A hand-turned KF25 vacuum valve needs its closing member; two valves per machine make 60 a year. Datum: the body's flat seat; z up along the stem, valve shut, mm.

- Seat: port 24 across in the floor of a round room of 36.
- Seal: O-ring 25 x 2.5, held from inside by a cone, 25.6 at its rim, with one central M3 screw, drilled through to vent its blind hole. Squeeze about a quarter.
- Welded bellows: 14 inside, 26 outside, from z 6 to 43. It must never be twisted.
- Guide plate from z 43 to 47, with a slot 10.4 x 8.2.
- The turning spindle, 5 bore, presses down at z 48 with up to 300 N. To open, it lifts by a 4 mm E-clip above its upper end at z 84.5.
- Stroke 12.
- Clean vacuum around the head.

Head and stem are one turned piece of 304, which welds to the bellows and leaves no joint to leak. The stem is slender, so it is turned in short lengths, each against the full bar.

The head is 34 across and 6 thick. A recess of 30 x 1.9 holds the 2.5 cord, so the ring stands out by 0.6, and the rim then lands on the seat. Metal contact thus limits the squeeze to 24%, however hard the knob is turned.

Inside the bellows the stem is 12 across, 1 clear all round. Above z 30.5 it narrows to 10 with two flats 8 apart, which the slot holds against the spindle's friction. That step stays 0.5 below the guide with the valve wide open.

At z 48 a shoulder takes the thrust: 300 N on 51 mm² is 6 MPa. A 4.9 pin goes on through the spindle to the clip's groove.

CAD program (OpenSCAD, mm):

```openscad
// Valve poppet, shut. z = 0 lies 13 above the body's seat, so z here is the brief's less 13.

$fn = 96;
eps = 0.01;

SEAT_PITCH = 0.5;
VALVE_SEAT = -13;
VALVE_TOP = 30;
VALVE_STROKE = 12;
POPPET_D = 34;
POPPET_T = 6;
POPPET_RECESS = [30, 1.9];  // diameter, depth
SEAT_SCREW = [3, 7.5];  // diameter, depth
SPINDLE_BORE = 5;
SPINDLE_Z = 35;
SPINDLE_L = 36.5;
CLIP_Z = SPINDLE_Z + SPINDLE_L + 0.05;
STEM_FLATS = 8;

POPPET_FLOOR = VALVE_SEAT + POPPET_RECESS[1];

back = VALVE_SEAT + POPPET_T;
shoulder = VALVE_TOP - VALVE_STROKE - 0.5;
clip = CLIP_Z;
pin = SPINDLE_BORE / 2 - 0.05;

// A blind hole from the origin along -z.
module bore(d, depth) {
    translate([0, 0, -depth])
        cylinder(d = d, h = depth + eps);
}

// A blind thread, with the core hole running on below it.
module tapped(d, depth, pitch) {
    bore(d, depth);
    bore(d - pitch, depth + 2 * pitch);
}

module poppet() {
    difference() {
        rotate_extrude()
            polygon([
                [0, VALVE_SEAT], [POPPET_D / 2, VALVE_SEAT], [POPPET_D / 2, back], [6, back],
                [6, shoulder], [5, shoulder], [5, SPINDLE_Z],
                [pin, SPINDLE_Z], [pin, clip], [2, clip], [2, clip + 0.75],
                [pin, clip + 0.75], [pin, clip + 2], [0, clip + 2]
            ]);

        translate([0, 0, VALVE_SEAT])
            rotate([180, 0, 0])
                bore(POPPET_RECESS[0], POPPET_RECESS[1]);

        translate([0, 0, POPPET_FLOOR])
            rotate([180, 0, 0])
                tapped(SEAT_SCREW[0], SEAT_SCREW[1], SEAT_PITCH);

        // two flats keep twist off the bellows
        for (side = [-1, 1])
            translate([-6, side * STEM_FLATS - STEM_FLATS / 2, shoulder])
                cube([12, STEM_FLATS, SPINDLE_Z - shoulder + eps]);
    }
}

poppet();
```
